The standing finger of a small robot gripper needs a soft gripping face, 300 a year. It goes on a flat aluminium strip 25 mm wide, 46 mm long between two bends, with four 2.2 mm holes at 34 × 12 mm for rivets whose heads are 3.5 mm across and 1.2 mm high. A drink can 66 mm across is pressed against it with 22 N and must not slip under 4.9 N of weight, nor be scratched by the rivets.

Friction has to carry the can. With 22 N on each of two faces, a coefficient of 0.11 holds 4.9 N, which rubber gives easily, provided that the can touches rubber and nothing else.

So the rivet heads are sunk. The pad is 3 mm thick, with 4.5 mm counterbores 1.8 mm deep. That leaves 1.2 mm of rubber under each head for the rivet to clamp. Drawn down by 0.2 mm, the heads finish 0.8 mm below the face.

The outline is 42 × 24 mm with 2 mm corners, a little inside the flat so that it stays off the bends and edges. It is cut from rubber sheet. For the holes and counterbores the blank is taped to a plate, since loose rubber would move under the cutter. Glue holds the whole face down, and the rivets keep the ends from peeling.

The part in CadQuery (millimetres):

```python
"""Finger pad."""

import cadquery as cq

FINGER_PAD, PAD_RIVETS = (42, 24), (34, 12)
FINGER_PAD_T, PAD_SINK_D, PAD_SINK = 3, 4.5, 1.8  # the rivets' heads lie 0.8 below the rubber's face
RIVET_HOLE = 2.2

pad = (
    cq.Workplane("XY")
    .box(*FINGER_PAD, FINGER_PAD_T, centered=(True, True, False))
    .edges("|Z")
    .fillet(2)
    .faces(">Z")
    .workplane(origin=(0, 0, FINGER_PAD_T))
    .rarray(*PAD_RIVETS, 2, 2)
    .cboreHole(RIVET_HOLE, PAD_SINK_D, PAD_SINK)
)

result = pad
```
